The battery floor of a survey drone needs a support across the fuselage, under its two packs. The support stands between the floor's flat underside and the curved belly, a space 152 mm wide at the floor and 20 mm deep on the centre line; 14 mm below the floor it is still about 131 mm wide. The floor is 3 mm thick and has a slot of 40.2 x 3.2 mm across the centre line, and the packs weigh 1.9 kg each. A hard landing brings 5 g, so about 95 N, half the packs' load, comes down here; 150 are needed a year, for a dry interior.

The load is small and spread over the whole width, so mass and easy location matter more than strength. I cut the former from 3 mm plywood on the laser: it is flat, light, and bonds well to both floor and belly.

Its lower edge follows the belly's inside. Its upper edge is straight and meets the floor's underside. A tab 40 mm wide rises 2.5 mm into the floor's slot, so the former finds its own place and the tab stays 0.5 mm below the floor's top, clear of the packs.

Two slots of 44 x 8 mm lighten it. They leave 6 mm of wood above and at least 5 mm below, and a 12 mm post on the centre line that carries load straight down.

CAD program (build123d, mm):

```python
"""Floor former, drawn lying flat: x across from the centre line, y up from the fuselage's seam, z forward through the plywood.

The floor's underside lies at y = -71.
"""

import math
from bisect import bisect
from functools import cache
from build123d import *

BOND = 0.17  # epoxy line between a skin and what it is bonded to
SEAM = 0.09  # each skin stops this short of its parting plane
PLY = 3
NOSE_AT, SEAM_RISE = (0, -352, 199), 1.8
HULL_WALL = 1.3
HULL_ROWS = [  # y, half width, back and belly from the seam, their fullness, and how far their sides lean in
    (0, 30, 30, 30, 2, 2, 1, 1), (27, 49, 43, 52, 2.2, 2.3, 2, 3), (62, 67, 55, 72, 2.8, 3.1, 4, 6),
    (112, 82, 65, 84, 3.5, 4.4, 5, 11), (182, 90, 71, 89, 4.4, 5.8, 5, 15), (262, 92, 73, 92, 5.2, 6.5, 5, 16),
    (352, 92, 70, 97, 6.5, 7, 6, 16), (442, 92, 64, 102, 8.5, 7, 8, 16), (517, 89, 58, 104, 10, 7, 11, 15),
    (567, 84, 53, 100, 10, 6.8, 12, 15), (652, 72, 47, 76, 10, 6.3, 13, 14), (752, 56, 41, 58, 10, 5.5, 13, 12),
    (886, 35, 31, 41, 8, 4.5, 14, 9), (945, 26, 25, 33, 5, 3.5, 10, 7), (1015, 17, 17, 24, 3, 2.6, 4, 4), (1090, 4, 5, 7, 2, 2, 1, 1)]
LINING = HULL_WALL + BOND  # what is bonded inside the fuselage starts this far under the paint
FLOOR_Z = -68
FORMER_Y = 272
TAB = 40
WING_AT, WING_SET = (0, 257, 35), -5.1  # in the fuselage's frame
HALF_SPAN, ROOT_X, TIP_X = 1150, 95, 1142
WING_ROOT, WING_TIP = (0, 255, 0.135), (37, 165, 0.118)  # leading edge, chord, thickness
CAMBER, CREST = 0.04, 0.4
WING_SKIN = 0.5
DSUB_SHELL = (39, 8.4, 6)
AILERON_FROM = 514.5
AILERON_TO = 963.5
HINGE_YS = (171, 165)
KNUCKLE = 4
HINGE_CLEAR = 0.7
COVER_AT = (715.5, 127.2)
COVER = (79, 43.5)
COVER_CORNER = 4
PITOT_X = 771
PITOT_PORTS = (47.5, 52.5)
MAST_SCREWS = [(PITOT_X + side * 4.3, 38) for side in (1, -1)]  # the mast comes off with its probe and hoses
BOOM_NOTCH = (18, 9)  # in the trailing edge
BOOM_X = 472
BOOM_Z = 215.5
BOOM_SCREW_YS = (-44, 65)
BOOM_PLUG_Y = 31
BOOM_PLUG_Z = 14.3
SPACER_D = 8
WORLD = Location()
HULL = Pos(NOSE_AT) * Rot(SEAM_RISE, 0, 0)
WING_IN_HULL = Pos(WING_AT) * Rot(WING_SET, 0, 0)
WING = HULL * WING_IN_HULL
BOOM = Pos(BOOM_X, 0, BOOM_Z)
BOOM_IN_WING = WING.inverse() * BOOM
SIDES = (1, -1)  # left, right
X, Y, Z = Vector(1, 0, 0), Vector(0, 1, 0), Vector(0, 0, 1)


def point(frame, p=(0, 0, 0), side=1):
    v = (frame * Pos(Vector(p))).position
    return Vector(side * v.X, v.Y, v.Z)


def way(frame, d, side=1):
    return point(frame, d, side) - point(frame, side=side)


def at(frame, origin=(0, 0, 0), z=Z, x=None, side=1):
    """A place in a frame; side -1 gives the matching place on the right."""
    x = x or (X if abs(Vector(z).X) < 0.5 else Y)
    return Plane(point(frame, origin, side), way(frame, x, side), way(frame, z, side)).location


def faired(rows, at):
    """The row at a station, on curves that pass through the given rows and never overshoot them."""
    rates = [[(v - u) / (b[0] - a[0]) for u, v in zip(a, b)] for a, b in zip(rows, rows[1:])]
    slopes = [rates[0], *([2 * p * q / (p + q) if p * q > 0 else 0 for p, q in zip(a, b)] for a, b in zip(rates, rates[1:])), rates[-1]]
    k = min(max(bisect([r[0] for r in rows], at) - 1, 0), len(rows) - 2)
    h = rows[k + 1][0] - rows[k][0]
    t = (at - rows[k][0]) / h
    return [(1 + 2 * t) * (1 - t) ** 2 * a + t * (1 - t) ** 2 * h * p + t * t * (3 - 2 * t) * b + t * t * (t - 1) * h * q
            for a, b, p, q in zip(rows[k], rows[k + 1], slopes[k], slopes[k + 1])][1:]


def steps(first, last, count):
    return [first + (last - first) * k / count for k in range(count + 1)]


def curve(points, closed=False):
    return Edge.make_spline([Vector(p) for p in points], periodic=closed, parameters=list(range(len(points) + closed)))


def closed_wire(*runs):
    """Curves through the runs of points, joined by straight lines."""
    edges = []
    for run, following in zip(runs, runs[1:] + runs[:1]):
        if len(run) > 1:
            edges.append(curve(run))
        if (Vector(run[-1]) - Vector(following[0])).length > 1e-6:
            edges.append(Edge.make_line(run[-1], following[0]))
    return Wire(edges)


def hull_point(y, angle, side, wall=0.0, rows=HULL_ROWS):
    """A point of the back (side 1) or belly (-1), wall inside the skin; angle runs from the left seam to the right."""
    def skin(y, angle):
        half, top, bottom, n_top, n_bottom, lean_top, lean_bottom = faired(rows, y)
        high, n, lean = (top, n_top, lean_top) if side > 0 else (-bottom, n_bottom, lean_bottom)
        c, s = math.cos(angle), math.sin(angle)
        reach = (abs(c) ** n + max(s, 0) ** n) ** (-1 / n)
        return Vector((half - lean * reach * s) * reach * c, y, high * reach * s)
    along, round_ = skin(y + 1, angle) - skin(y - 1, angle), skin(y, angle + 0.002) - skin(y, angle - 0.002)
    inward = round_.cross(along).normalized() * side
    return skin(y, angle) + Vector(inward.X, 0, inward.Z) * (wall / (1 - inward.Y ** 2))


def hull_section(y, wall=0.0, rows=HULL_ROWS, count=28):
    back, belly = ([hull_point(y, a, side, wall, rows) for a in steps(0, math.pi, count)] for side in SIDES)
    left = Vector(min(back[0].X, belly[0].X), y, 0)
    right = Vector(-left.X, y, 0)
    return closed_wire([left, *back[1:-1], right], [right, *belly[-2:0:-1], left])


def foil(u, side, chord, thick, camber=0.0, edge=1.2, wall=0.0):
    """A point (along, up) of a four-digit section, u from 0 at the nose to 1 at the trailing edge, wall inside the skin."""
    def skin(u):
        f = u * u
        half = 5 * thick * (0.2969 * u - 0.126 * f - 0.3516 * f ** 2 + 0.2843 * f ** 3 - 0.1036 * f ** 4)
        mean = camber * (1 - ((f - CREST) / (CREST if f < CREST else 1 - CREST)) ** 2)
        return Vector(chord * f, chord * (mean + side * half) + side * edge / 2 * f)
    heading = (skin(u + 1e-4) - skin(u - 1e-4)).normalized()
    point = skin(u) + Vector(heading.Y, -heading.X) * (side * wall)
    return point.X, point.Y


def wing_point(x, u, side, wall=0.0):
    root, tip = (Vector(0, nose, 0) + Vector(0, *foil(u, side, chord, thick, CAMBER, wall=wall)) for nose, chord, thick in (WING_ROOT, WING_TIP))
    return root + (tip - root) * ((x - ROOT_X) / (HALF_SPAN - ROOT_X)) + X * x


def wing_run(x, side, wall=0.0, end=1.0, start=0.0):
    return [wing_point(x, u, side, wall) for u in steps(start, end, 20)]


def wing_u(beyond):
    """Where along the section the test beyond(u) starts to hold."""
    low, high = 0.3, 1.0
    for _ in range(24):
        mid = (low + high) / 2
        low, high = (low, mid) if beyond(mid) else (mid, high)
    return low


def skin_section(x, side):
    """One skin, cut off at the chord plane, where it is bonded to the other."""
    outer = wing_run(x, side)
    inner = wing_run(x, side, WING_SKIN, wing_u(lambda u: side * wing_point(x, u, side, WING_SKIN).Z < SEAM))
    for run, k in ((outer, 0), (inner, 0), (inner, -1)):
        run[k] = Vector(x, run[k].Y, side * SEAM)
    return closed_wire(outer, [Vector(x, outer[-1].Y, side * SEAM)], inner[::-1])


BOOM_PLUG = at(WORLD, (0, BOOM_PLUG_Y, BOOM_PLUG_Z), Z, Y)  # in the boom's frame


def frame_outline(y, wall=LINING):
    """The fuselage's inside, flat, for a frame that stands from y to y + PLY."""
    tight = min((y, y + PLY), key=lambda v: sum(faired(HULL_ROWS, v)[:3]))
    return Face(Rot(-90, 0, 0) * Pos(0, -tight, 0) * hull_section(tight, wall))


SKIN_FROM, SKIN_TO = ROOT_X + 0.15, TIP_X - 0.15
ROUTER_R = 2  # inside corners of the skins' cut-outs
HOSE_HOLE = (PITOT_X, sum(PITOT_PORTS) / 2, 10)  # x, y, diameter


def aileron_cutout():
    """Corners of the aileron's bay, from above."""
    (inner, outer), ahead = HINGE_YS, KNUCKLE + HINGE_CLEAR
    return [(AILERON_FROM, 270), (AILERON_FROM, inner - ahead), (AILERON_TO, outer - ahead), (AILERON_TO, 270)]


def boom_notch_y():
    return wing_point(BOOM_X, 1, 1).Y - BOOM_NOTCH[1] + BOOM_NOTCH[0] / 2


def lower_skin_holes(pitot):
    """x, y and diameter of the holes for the boom's spacers, and for the pitot's hoses and screws."""
    places = [point(BOOM_IN_WING, (0, y, 15)) for y in BOOM_SCREW_YS]
    return [(p.X, p.Y, SPACER_D + 1) for p in places] + [HOSE_HOLE, *[(x, y, 2 * ROUTER_R) for x, y in MAST_SCREWS]] * pitot


LOWER_SKIN_WINDOWS = [(COVER_AT, COVER, COVER_CORNER), ((BOOM_X, point(BOOM_IN_WING * BOOM_PLUG).Y), (DSUB_SHELL[1] + 4, DSUB_SHELL[0] + 9), 3)]


@cache
def skin(side, pitot=False, section=skin_section):
    with BuildPart() as shell:
        add(Solid.make_loft([section(x, side) for x in steps(SKIN_FROM, SKIN_TO, 24)]))
        with BuildSketch() as cuts:
            Polygon(*aileron_cutout(), align=None)
            fillet(cuts.vertices(), ROUTER_R)
            with Locations((BOOM_X, boom_notch_y())):
                Circle(BOOM_NOTCH[0] / 2)
            if side < 0:
                for x, y, d in lower_skin_holes(pitot):
                    with Locations((x, y)):
                        Circle(d / 2)
                for middle, size, corner in LOWER_SKIN_WINDOWS:
                    with Locations(middle):
                        RectangleRounded(*size, corner)
        extrude(amount=40, both=True, mode=Mode.SUBTRACT)
    return shell.part


with BuildPart() as former:
    with BuildSketch():
        add(frame_outline(FORMER_Y))
        with Locations((0, FLOOR_Z - PLY)):
            Rectangle(200, 200, align=(Align.CENTER, Align.MIN), mode=Mode.SUBTRACT)
            Rectangle(TAB, 2 * PLY - 1)
        with Locations((-28, FLOOR_Z - 13), (28, FLOOR_Z - 13)):
            SlotOverall(44, 8, mode=Mode.SUBTRACT)
    extrude(amount=PLY, dir=Z)

result = former.part
```
